Two gear pins in a servo are fixed at the bottom and need support at the top, from a glass-filled nylon cover that owners take off to change gears. Design the support; both places use the same one, so we need 200,000 a year.

Measure from the cover's inner boss face, z = 0, upward. The pins are hardened 2 mm dowels (m6) with chamfered tips, 9.0 mm apart. Their tips reach about z 1.5. The boss is 7.2 mm across and has a 5.0 mm hole, 1.6 mm deep, with a 0.3 mm lead-in cone at its mouth; above it there is only a small clearance for the tip. A gear's steel end face may run against the support at z = 0.

The worse pin pushes sideways with about 210 N at stall. Both pins must find their way in together as the cover goes on by hand. Grease is present.

The pin has to slip in and out by hand, yet carry 210 N without wearing the cover. Bearing directly on nylon over 2 x 1.6 mm it would make about 65 MPa; a 5 mm brass bush, which bears over 1.1 mm between the hole's lead-in and its own upper chamfer, brings that down to 38 MPa.

C360 brass turns freely in bar machines, which suits 200,000 a year, and it runs well against the gear's steel end.

- **Outside:** knurled to 5.04 mm for a press in the 5.0 mm hole, with 0.2 mm chamfers. The boss keeps a wall of 1.1 mm, and 0.8 mm at the mouth of the hole's lead-in.
- **Length:** 1.6 mm, the full depth of the hole, flush with the boss.
- **Bore:** reamed right through to 2.02 mm. Over an m6 dowel that leaves between 0.01 and 0.02 mm, a slip fit with little tilt.
- **Mouth:** a 0.3 mm cone, which catches two pins at once when the cover comes down slightly off line.

The part in build123d (millimetres):

```python
"""Pin bush."""

from build123d import *

EDGE_R = 0.2
LEAD_IN = 0.3
HEAD_BUSH = (5.0, 2.02)
BUSH_L, BUSH_PRESS, BUSH_VENT = 1.6, 0.04, 1.5  # knurled; the vent vanishes here, as the wider bore runs right through
BASE = (Align.CENTER, Align.CENTER, Align.MIN)


def bush(seat, bore, length, depth):
    """The pin enters at z = 0, through the lead-in."""
    with BuildPart() as part:
        Cylinder((seat + BUSH_PRESS) / 2, length, align=BASE)
        chamfer(part.edges().filter_by(GeomType.CIRCLE), EDGE_R)
        Cylinder(BUSH_VENT / 2, length, align=BASE, mode=Mode.SUBTRACT)
        Cylinder(bore / 2, depth, align=BASE, mode=Mode.SUBTRACT)
        Cone(bore / 2 + LEAD_IN, bore / 2, LEAD_IN, align=BASE, mode=Mode.SUBTRACT)
    return part.part


result = bush(*HEAD_BUSH, BUSH_L, BUSH_L)
```
